Design the single structural piece of a 26 g indoor racing quadcopter; 60,000 are needed a year, and each will hit walls and floors in every flight. Measured from the craft's centre at floor level, four motors stand at (±23, ±23) mm, each on three M1.4 screws on a 6.6 mm circle with one hole 60 degrees outward from the crosswise axis; a motor's 2.6 mm hub reaches 1.2 mm below its mounting face, and its 31 mm propeller, which must be guarded side-on, turns 8.5 to 12.3 mm above it. A 1 mm circuit board lies with its underside at 12 mm, on rubber grommets of 2.3 mm bore, with lower flanges 4.5 mm across and 1.5 mm thick, at the left, right and rear points 18.4 mm from the centre. A canopy is screwed down at those points and at the matching front one, 14.3 mm up, with M1.4x5 self-tapping screws through 0.9 mm of canopy. The board's service socket hangs down to 7.8 mm above the floor, 6.9 to 13.2 mm to the right of the centre. Below the board, a cell of 8.1 g, 11.4 mm wide and 5.9 to 6.2 mm thick, slides in by hand from one end and must stay put; everything fits in 90 x 90 mm.

Repeated knocks and 60,000 pieces point to injection-moulded polypropylene, which bends and recovers.

Each propeller gets a ring 3.8 mm tall with about 0.9 mm of tip gap; the outline comes to 81.6 mm. Four struts, 1 mm wide and 1.2 thick, curve from the ring to the motor pad, with 1.3 mm gussets where they would otherwise tear out of the ring. Small feet hold the pad 0.9 mm off the floor, level with the end of the motor's hub.

The posts are 2.3 mm because the grommets allow no more. The front one has no grommet, so it is 2.5. Their 1.1 mm pilots run right through, so the screw stiffens the root, which is blended. The cups' seats, at 10.7 mm, leave 1.3 mm under the board for the grommets' 1.5 mm flanges, so the rubber is squeezed by 0.2 mm and the board can't rattle.

Two hoops carry the cell, and two slats cover it further out, so that the mould can open vertically between them. A 3 mm wide leaf dips 0.8 mm into the slot and presses thick and thin cells alike. Only where it crosses the hoops are slides needed.

The part in CadQuery (millimetres):

```python
"""Frame."""

import math
import cadquery as cq

ARM = 23                        # each rotor from both centre lines: 65 on the diagonal
BOARD_PITCH = 26                # whoop board mount 26 x 26, turned 45 degrees
POST_AT = BOARD_PITCH / math.sqrt(2)
DRAFT = 1
RING_FOOT, RING_LIP, RING_TOP = 10.4, 13.9, 14.2
THROAT_R, THROAT_Z = 16.4, 11.1
WALL_R, LIP_R = 17.55, 17.8
PAD_FOOT, PAD_TOP = 0.9, 2.1
PAD_LOBE_R, PAD_HOLE = 2, 3.2
MOTOR_PCD, MOTOR_HOLE = 6.6, 1.5            # whoop motor mount: three M1.4 on a 6.6 circle
LOBE_ANGLE = 60                             # the outer lobe; the leads leave opposite it
FORK_R, FOOT_D = 5.6, 2
STRUT_W, STRUT_BEND_R, STRUT_BLEND, STRUT_DRAFT = 1, 8.4, 2.2, 0.6
GUSSET_R = 1.3                              # a strut's blend into its ring
OUTER_STRUTS, SIDE_STRUT, INNER_STRUT = (33, 92), 288.5, 197.5
BRACE_END, BRACE_MID, BRACE_W, BRACE_H = 28.4, 29.6, 1.1, 2.7
NOSE_BAR, NOSE_TIP, NOSE_DROP, NOSE_W, NOSE_T = 25.3, 29.8, 3, 9.6, 0.9
BAR_W, BAR_FOOT = 1, 9.5
CUP_D, CUP_RIM, CUP_SEAT_D, CUP_SEAT = 5.6, 11, 4.7, 10.7
POST_D, POST_TOP, POST_BLEND = 2.3, 14.3, 0.4       # a post passes through its grommet's waist, and can be no thicker
FRONT_POST_D = 2.5                                  # has no grommet; the canopy's front tongue has a slot 1.45 wide for the screw, and is clamped on 1.5 mm2 of the post's top, which bear 45 N
PILOT_D, PILOT_LEAD = 1.1, 0.15                     # right through, so that the screw stiffens the post's root
CELL_W, CELL_H, CRADLE_WALL = 11.4, 6.2, 0.9        # slot for a 1S stick cell of 11.4 x 6.2
CRADLE_FLOOR, CRADLE_TOP = 0.95, 8
HOOP_AT, HOOP_W = 7, 2.8                            # two hoops under the cell
SLAT_AT, SLAT_W, SLAT_T, RAIL_H, CHEEK_H = 12.4, 1.8, 1.4, 1.6, 2.6     # two slats over the cell
SLAT_FOOT = CRADLE_FLOOR + CELL_H
RAIL_DIP, DIP_END = 1.3, 3                          # between the hoops the rails stay 1.1 lower than the service socket, which hangs only 0.2 outside the right one and moves with the board on its rubber
LEAF_W, LEAF_KNEE, LEAF_PRELOAD = 3, 5.4, 0.8
RAIL_RISE = 16.2                                    # where a rail has climbed to its ring
POSTS = [(POST_AT, 0), (0, POST_AT), (-POST_AT, 0), (0, -POST_AT)]


def polar(r, angle):
    return cq.Vector(r * math.cos(math.radians(angle)), r * math.sin(math.radians(angle)), 0)


def bowl_line(out):
    """The line of the struts, from the pad up to the ring: their upper face, or one that lies further out."""
    knee, r = THROAT_R - STRUT_BEND_R, STRUT_BEND_R + out
    centre = cq.Vector(knee, PAD_TOP + STRUT_BEND_R, 0)
    return (
        cq.Workplane("XZ")
        .moveTo(0, PAD_TOP - out)
        .lineTo(knee, PAD_TOP - out)
        .threePointArc(centre + polar(r, -47), centre + polar(r, -4))
        .lineTo(THROAT_R + min(out, 1.1) + 0.01, THROAT_Z)
    )


def bowl(out):
    return bowl_line(out).lineTo(0, THROAT_Z).close().revolve(360, (0, 0, 0), (0, 1, 0))


def gusset():
    """The blend of a strut into the ring's foot, seen along the strut."""
    half, top = STRUT_W / 2 + 0.05 + GUSSET_R, RING_FOOT + 0.3
    return (
        cq.Sketch()
        .polygon([(-half + 0.3, THROAT_Z), (-half + 0.3, top - GUSSET_R), (half - 0.3, top - GUSSET_R), (half - 0.3, THROAT_Z), (-half + 0.3, THROAT_Z)])
        .push([(-half, top - GUSSET_R), (half, top - GUSSET_R)])
        .circle(GUSSET_R, mode="s")
        .reset()
    )


def guard():
    """One ring on its four struts and motor pad, about the motor's axis."""
    lobes = [polar(MOTOR_PCD / 2, LOBE_ANGLE + 120 * k) for k in range(3)]
    fork = polar(FORK_R - 0.6, LOBE_ANGLE)
    struts = [(fork, a) for a in OUTER_STRUTS] + [(lobes[1], INNER_STRUT), (lobes[2], SIDE_STRUT)]
    spider = (
        cq.Sketch()
        .polygon([polar(MOTOR_PCD / 2 + 2 * PAD_LOBE_R, LOBE_ANGLE + 120 * k) for k in (0, 1, 2, 0)])
        .vertices()
        .fillet(PAD_LOBE_R)
        .reset()
        .push([polar(FORK_R, LOBE_ANGLE).toTuple()])
        .circle(FOOT_D / 2 + 0.4)
    )
    for root, angle in struts:
        run = polar(WALL_R - 0.5, angle) - root
        length = run.Length + 2
        along = cq.Location(root, cq.Vector(0, 0, 1), math.degrees(math.atan2(run.y, run.x)))
        spider = spider.push([along * cq.Location(cq.Vector(length / 2, 0, 0))]).rect(length, STRUT_W)
    outline = spider.reset().clean().wires().val()

    part = (
        cq.Workplane("XY")
        .add(outline)
        .toPending()
        .offset2D(STRUT_BLEND)
        .offset2D(-STRUT_BLEND)
        .extrude(THROAT_Z, taper=-STRUT_DRAFT)
    )
    for root, angle in struts:
        end = polar(WALL_R - 0.5, angle)
        across = cq.Plane(origin=end, xDir=cq.Vector(0, 0, 1).cross(end - root), normal=end - root)
        part = part.union(cq.Workplane(across).placeSketch(gusset()).extrude(2, both=True))
    part = part.intersect(bowl(PAD_TOP - PAD_FOOT)).cut(bowl(0))

    ring = (
        cq.Workplane("XZ")
        .moveTo(WALL_R - 0.3, RING_FOOT)
        .lineTo(THROAT_R + 0.4, RING_FOOT)
        .spline([(THROAT_R + 0.05, THROAT_Z), (THROAT_R + 0.2, 12.7), (LIP_R - 0.6, RING_TOP - 0.15)], tangents=[(-1, 0.3), (1, 1.3)], includeCurrent=True)
        .threePointArc((LIP_R - 0.3, RING_TOP), (LIP_R, RING_LIP))
        .spline([(WALL_R + 0.08, 12.8), (WALL_R, RING_FOOT + 0.3)], includeCurrent=True)
        .radiusArc((WALL_R - 0.3, RING_FOOT), 0.31)
        .close()
        .revolve(360, (0, 0, 0), (0, 1, 0))
    )
    foot = cq.Solid.makeCone(FOOT_D / 2 - 0.2, FOOT_D / 2, PAD_FOOT + 0.2, polar(FORK_R + 0.1, LOBE_ANGLE))
    holes = (
        cq.Workplane("XY")
        .circle(PAD_HOLE / 2)
        .extrude(PAD_TOP + 0.5)
        .pushPoints([lobe.toTuple() for lobe in lobes])
        .circle(MOTOR_HOLE / 2)
        .extrude(PAD_TOP + 0.5)
    )
    return part.union(ring).union(cq.Workplane(obj=foot)).cut(holes)


def ring_edge(across, r):
    """How far from the centre line a ring's circle r is met, on a line that runs at 'across' from the other centre line."""
    return ARM - math.sqrt(r * r - (ARM - across) ** 2)


def bar_top():
    """The upper edge of a post's cross bar, from the post to the ring."""
    return [(0, CUP_RIM - 0.1), (CUP_D / 2 + 0.2, CUP_RIM - 0.1), (ring_edge(POST_AT, LIP_R) - 1, CUP_RIM + 0.7), (ring_edge(POST_AT, WALL_R - 0.4), RING_LIP - 0.4)]


def rail_top():
    """The upper edge of a cradle rail, from the middle to the cross bar, but for its dip."""
    return [(0, CRADLE_TOP), (HOOP_AT + HOOP_W / 2 + 0.4, CRADLE_TOP), (SLAT_AT - SLAT_W / 2, SLAT_FOOT + SLAT_T), (SLAT_AT + SLAT_W / 2, SLAT_FOOT + SLAT_T),
            (RAIL_RISE - 0.9, RING_FOOT), (RAIL_RISE, RING_LIP - 0.3), (POST_AT - 0.3, RING_LIP - 0.3)]


def rail_dip(lower=0):
    """The upper edge of a rail between the hoops, or a line that much lower."""
    return [(0, CRADLE_TOP - RAIL_DIP - lower), (DIP_END + lower / 3, CRADLE_TOP - RAIL_DIP - lower), (DIP_END + 1.5 * RAIL_DIP + lower / 3, CRADLE_TOP - lower)]


def nose_top():
    """The upper face of the nose and tail tab, which slopes down to guide the cell."""
    return [(NOSE_BAR - BAR_W / 2, RING_LIP), (NOSE_BAR + BAR_W / 2, RING_LIP), (NOSE_TIP, RING_LIP - NOSE_DROP)]


def hoop_room():
    """The cell's room between the legs of a hoop, in the XZ plane."""
    high = RING_TOP + 1
    lean = (high - CRADLE_FLOOR) * math.tan(math.radians(STRUT_DRAFT))
    return (
        cq.Sketch()
        .polygon([(-CELL_W / 2 - lean, high), (-CELL_W / 2, CRADLE_FLOOR), (CELL_W / 2, CRADLE_FLOOR), (CELL_W / 2 + lean, high), (-CELL_W / 2 - lean, high)])
        .vertices("<Y")
        .fillet(0.5)
        .reset()
    )


def leaf_foot():
    """The leaf's underside, from the middle to a slat: a ramp that the cell rides under from either end."""
    return [(0, SLAT_FOOT - LEAF_PRELOAD), (LEAF_KNEE, SLAT_FOOT - LEAF_PRELOAD), (SLAT_AT - SLAT_W / 2, SLAT_FOOT)]


def post(d):
    """Stands on its cup's seat, with a blend at the root and a lead-in for the screw."""
    high, bore = POST_TOP - CUP_SEAT, PILOT_D / 2
    section = (
        cq.Sketch()
        .polygon([(bore, -0.1), (d / 2 + 0.6, -0.1), (d / 2 + 0.6, 0), (d / 2 + 0.04, 0), (d / 2, high), (bore + PILOT_LEAD, high), (bore, high - 2 * PILOT_LEAD), (bore, -0.1)])
        .vertices(cq.selectors.NearestToPointSelector((d / 2, 0, 0)))
        .fillet(POST_BLEND)
        .reset()
    )
    return cq.Workplane("XZ").placeSketch(section).revolve(360, (0, 0, 0), (0, 1, 0))


def make_frame():
    side = CELL_W / 2 + CRADLE_WALL + 0.15
    quarter = cq.Workplane("XY").box(2 * ARM, 2 * ARM, 2 * ARM, centered=(False, False, True))

    rail = (
        cq.Workplane("YZ")
        .polyline([*rail_dip(), *rail_top()[1:], (rail_top()[-1][0] - 0.1, BAR_FOOT - 0.2), (SLAT_AT + SLAT_W / 2 + 0.6, CRADLE_TOP - RAIL_H), (SLAT_AT + SLAT_W / 2, CRADLE_TOP - CHEEK_H),
                   (SLAT_AT - SLAT_W / 4, CRADLE_TOP - CHEEK_H), (SLAT_AT - SLAT_W / 2, CRADLE_TOP - RAIL_H), *rail_dip(RAIL_H)[::-1]])
        .close()
        .extrude(CELL_W)
    )
    wall = (
        cq.Workplane("XY", origin=((CELL_W + CRADLE_WALL) / 2 + 0.08, 0, CRADLE_TOP - RAIL_DIP - RAIL_H - 0.1))
        .rect(CRADLE_WALL, 2 * ARM)
        .extrude(RING_TOP, taper=-STRUT_DRAFT)
    )
    slat = cq.Workplane("XY", origin=(0, SLAT_AT - SLAT_W / 2, SLAT_FOOT)).box(CELL_W / 2 + 0.3, SLAT_W, SLAT_T, centered=False)
    hoop = (
        cq.Workplane("XY", origin=(0, HOOP_AT, CRADLE_TOP))
        .rect(2 * side, HOOP_W)
        .extrude(-CRADLE_TOP, taper=STRUT_DRAFT)
        .edges("<Z and |Y")
        .fillet(1.1)
        .intersect(quarter)
    )
    room = cq.Workplane("XZ", origin=(0, HOOP_AT, 0)).placeSketch(hoop_room()).extrude(HOOP_W / 2 + 0.2, both=True)
    leaf = cq.Workplane("YZ").polyline([*leaf_foot(), *rail_top()[2::-1]]).close().extrude(LEAF_W / 2)
    cradle = rail.intersect(wall).union(slat).union(hoop).cut(room).union(leaf)

    wing = ring_edge(NOSE_BAR, WALL_R - 0.3)
    tab = (
        cq.Sketch()
        .polygon([(-wing, NOSE_BAR - BAR_W), (wing, NOSE_BAR - BAR_W), (wing, NOSE_BAR + BAR_W / 2 + 0.1), (NOSE_W / 2, NOSE_BAR + BAR_W / 2 + 0.1), (0, NOSE_TIP + 0.4),
                  (-NOSE_W / 2, NOSE_BAR + BAR_W / 2 + 0.1), (-wing, NOSE_BAR + BAR_W / 2 + 0.1), (-wing, NOSE_BAR - BAR_W)])
        .vertices(">Y")
        .fillet(1.2)
        .reset()
    )
    nose = (
        cq.Workplane("YZ")
        .polyline([*nose_top(), (NOSE_TIP, RING_LIP - NOSE_DROP - NOSE_T * 1.3), (NOSE_BAR + BAR_W / 2, RING_LIP - NOSE_T * 1.3), (NOSE_BAR + BAR_W / 2 - 0.1, RING_LIP - BRACE_H),
                   (NOSE_BAR - BAR_W / 2 + 0.1, RING_LIP - BRACE_H)])
        .close()
        .extrude(NOSE_W)
        .intersect(cq.Workplane("XY", origin=(0, 0, RING_TOP)).placeSketch(tab).extrude(-2 * NOSE_DROP, taper=DRAFT))
    )

    end = ring_edge(BRACE_END, WALL_R - 0.55)
    brace = (
        cq.Workplane("XY", origin=(0, 0, RING_LIP))
        .moveTo(BRACE_END - BRACE_W / 2, -end + 0.2)
        .threePointArc((BRACE_MID - BRACE_W / 2, 0), (BRACE_END - BRACE_W / 2, end - 0.2))
        .lineTo(BRACE_END + BRACE_W / 2, end)
        .threePointArc((BRACE_MID + BRACE_W / 2, 0), (BRACE_END + BRACE_W / 2, -end))
        .close()
        .extrude(-BRACE_H, taper=2 * DRAFT)
        .edges()
        .filter(lambda e: e.Length() > end)
        .fillet(0.3)
        .intersect(quarter)
    )

    part = guard().translate((ARM, ARM, 0))
    for plane in (cq.Workplane("XZ", origin=(0, POST_AT, 0)), cq.Workplane("YZ", origin=(POST_AT, 0, 0))):
        bar = (
            plane
            .polyline([*bar_top(), (bar_top()[-1][0] + 0.3, RING_FOOT - 0.2), (CUP_D / 2, BAR_FOOT + 0.1), (0, BAR_FOOT + 0.1)])
            .close()
            .extrude(BAR_W / 2, both=True)
        )
        part = part.union(bar)
    part = part.union(cradle).union(nose).union(brace)
    part = part.mirror("YZ", union=True).mirror("XZ", union=True)

    for x, y in POSTS:
        cup = cq.Solid.makeCone(CUP_D / 2 - 0.2, CUP_D / 2, CUP_RIM - BAR_FOOT, cq.Vector(x, y, BAR_FOOT))
        part = part.union(cq.Workplane(obj=cup))
    seats = cq.Workplane("XY", origin=(0, 0, CUP_SEAT)).pushPoints(POSTS)
    part = part.cut(seats.circle(CUP_SEAT_D / 2).extrude(1))
    for (x, y), d in zip(POSTS, (POST_D, POST_D, POST_D, FRONT_POST_D)):
        part = part.union(post(d).translate((x, y, CUP_SEAT)))
    pilots = (
        cq.Workplane("XY", origin=(0, 0, CUP_SEAT))
        .pushPoints(POSTS)
        .circle(PILOT_D / 2)
        .extrude((POST_TOP - BAR_FOOT) / 2, both=True)
    )
    return part.cut(pilots)


result = make_frame()
```
